Each side of the spray mast has an upright pipe that feeds three nozzles; this is that pipe. Heights are from its lower end.

- Liquid comes in at the lower end through a welded G1/4 end piece. The upper end is closed by a lid.
- Nozzle bosses at 180, 320 and 460, all facing rearward. Each has a 13.4 mm spigot that reaches 8 in from its seat, and a shoulder 17 across that bears on a flat face.
- Cross plates join the two pipes at 80 and 390, on the same rear side.
- A flat guard strip is fixed along the outer side.
- The mast's side is 12 from the pipe's axis.

Working pressure is 30 bar, test pressure 45 bar. The liquid is crop-protection mix, often with copper. Flow is about 4 L/min per pipe. 120 a year.

Bosses, cross plates and guard all want flat faces, so I use square tube: a round pipe would need a saddle at each of them. Stainless 304 withstands the mix and welds to the other stainless pieces.

The size is 20 x 20 x 3 mm. Its face is flat over 16 mm, so the boss's 17 mm shoulder bears almost all round, and it stays 2 mm off the mast. At 45 bar the 14 mm inner wall bends to 4.5 × 14² / (2 × 3²) = 49 MPa, plus 4.5 × 14 / (2 × 3) = 11 MPa of pull. That is 60 MPa, against a yield of about 200.

The spigots reach 5 mm past the wall into the channel. 9 mm of its 14 mm depth stays open behind them, plenty for 4 L/min.

It is sawn to 478 mm, which leaves 9.5 mm above the top boss's seat for the lid's weld. The three 13.5 mm holes in one face are the only other cuts.

The model, in CadQuery:

```python
"""Header. Lies along x, with its lower end at x = 0 and its rear face toward +z.

HEADER_FROM, HEADER_TO and NOZZLE_Z are heights above the ground, with the mast down.
"""

import cadquery as cq

HEADER = 20
HEADER_WALL = 3
HEADER_R = 2
HEADER_FROM = 440
HEADER_TO = 918
NOZZLE_Z = (620, 760, 900)
SEAT_HOLE = 13.5


def holes(body, d, places, z, depth=8):
    """Holes down from height z at these places, through what lies within depth of them."""
    return (
        body.copyWorkplane(cq.Workplane("XY", origin=(0, 0, z)))
        .pushPoints(places)
        .hole(d, depth)
    )


def square_tube(size, wall, radius, length):
    """Tube along x from 0 to length."""
    bore = cq.Workplane("YZ").rect(size - 2 * wall, size - 2 * wall).extrude(length)
    return (
        cq.Workplane("YZ")
        .rect(size, size)
        .extrude(length)
        .edges("|X")
        .fillet(radius)
        .cut(bore)
    )


header = square_tube(HEADER, HEADER_WALL, HEADER_R, HEADER_TO - HEADER_FROM)
header = holes(header, SEAT_HOLE, [(z - HEADER_FROM, 0) for z in NOZZLE_Z], HEADER / 2)

result = header
```
